Two insulated wires, 6.5 mm thick, bring the field current to the coils of an alternator rotor. Where they leave the shaft they would fly outward at 1,500 rpm. This part supports them on their way.

- It sits on a shaft seat of 100.08 mm, against a shoulder 10 mm inside the plane of the coils' end faces. The wires should lie flat in passing from it to the coils.
- The coils' flat undersides are 107 mm from the axis.
- Seen along the shaft (y across, z up, from the axis), both wires come out of a groove at the shaft's bottom. One ends at a coil at y −4, z −122, the other at y 116, z −44.
- The wires are tied with glass cord and varnished.
- It must not conduct. It lies in the cooling air that enters the machine, at about 50 °C.

A metal disc would need insulation under every tie, so I use glass laminate, which is its own insulator and keeps its strength when warm. It is 10 mm thick and thus ends flush with the coils, and the wires cross without a step. At 208 mm outside it stays 3 mm below the coils.

The bore is 100 mm, so it presses on to the seat with 0.08 mm of interference and needs no screws.

Each wire is tied twice. Every tie has a pair of slots, 12 x 5 mm, whose inner edges are 6.5 mm apart, just the wire's thickness; the cord then pulls straight down on both sides and the wire can't creep sideways. One wire runs straight down past its two pairs. The other bends toward its coil, and its pairs are turned to follow it. A router cuts slots, bore and rim from sheet in one clamping.

The part in build123d (millimetres):

```python
"""Lead disc. The field leads lie flat on it from the shaft to their coils, lashed with glass cord through each pair of slots."""

import math
from build123d import *

SIDES = NEAR, FAR = -1, 1
CUT = Mode.SUBTRACT
LEAD_DISC, LEAD_DISC_SEAT, FIELD_LEAD_D, LASHING_SLOT = (208, 10), 100, 6.5, (12, 5)  # flush with the coils' rear faces
LASHINGS = [((-4, -66), -90), ((-4, -92), -90), ((38, -62), 0), ((76, -54), 15)]  # place and heading; two for each field lead


def spot(axis, u, v, w):
    """The point at w along an axis; u and v are the other two of x, y, z in their order."""
    return Vector({"X": (w, u, v), "Y": (u, w, v), "Z": (u, v, w)}[axis])


def across(axis, w):
    return {"X": Plane.YZ.offset(w), "Y": Plane.XZ.offset(-w), "Z": Plane.XY.offset(w)}[axis]


def route(points, radii, closed=False):
    """Straight lines through the points, each corner rounded by its radius."""
    points, stops = [Vector(p) for p in points], []
    for k, (p, r) in enumerate(zip(points, radii)):
        if not r or not closed and k in (0, len(points) - 1):
            stops.append([p])
            continue
        a, b = (points[k - 1] - p).normalized(), (points[(k + 1) % len(points)] - p).normalized()
        half = math.radians(a.get_angle(b)) / 2
        stops.append([p + a * (r / math.tan(half)), p + (a + b).normalized() * (r / math.sin(half) - r), p + b * (r / math.tan(half))])
    edges = []
    for here, onward in zip(stops, stops[1:] + stops[:1] * closed):
        if len(here) == 3:
            edges.append(Edge.make_three_point_arc(*here))
        if (onward[0] - here[-1]).length > 1e-6:
            edges.append(Edge.make_line(here[-1], onward[0]))
    return Wire(edges)


def outline(*points):
    """A sketch through (u, v) or (u, v, corner radius)."""
    return Face(route([p[:2] for p in points], [p[2] if len(p) > 2 else 0 for p in points], closed=True))


def rect(w, h, r=0, at=(0, 0)):
    return outline(*[(at[0] + a * w / 2, at[1] + b * h / 2, r) for a, b in ((-1, -1), (1, -1), (1, 1), (-1, 1))])


def oblong(w, h, at=(0, 0)):
    return rect(w, h, min(w, h) / 2, at)


def discs(d, places=((0, 0),)):
    return [Face(Wire.make_circle(d / 2, Plane((u, v, 0)))) for u, v in places]


def pad(sketches, axis, start, end, mode=Mode.ADD, at=Location()):
    """Extrudes sketches along an axis."""
    sketches = sketches if isinstance(sketches, list) else [sketches]
    place = at * across(axis, start).location
    way = (at * Pos(spot(axis, 0, 0, end - start))).position - at.position
    add([Solid.extrude(place * s, way) for s in sketches], mode=mode)


def ring(d, bore, axis, start, end, at=(0, 0), mode=Mode.ADD):
    outer = discs(d, [at])[0]
    pad(outer - discs(bore, [at])[0] if bore else outer, axis, start, end, mode)


(d, t), (long, wide) = LEAD_DISC, LASHING_SLOT
with BuildPart() as disc:
    ring(d, LEAD_DISC_SEAT, "X", 0, t)
    pad([Pos(*p) * Rot(0, 0, turn) * oblong(long, wide, (0, s * (FIELD_LEAD_D + wide) / 2)) for p, turn in LASHINGS for s in SIDES], "X", 0, t, CUT)

result = disc.part
```
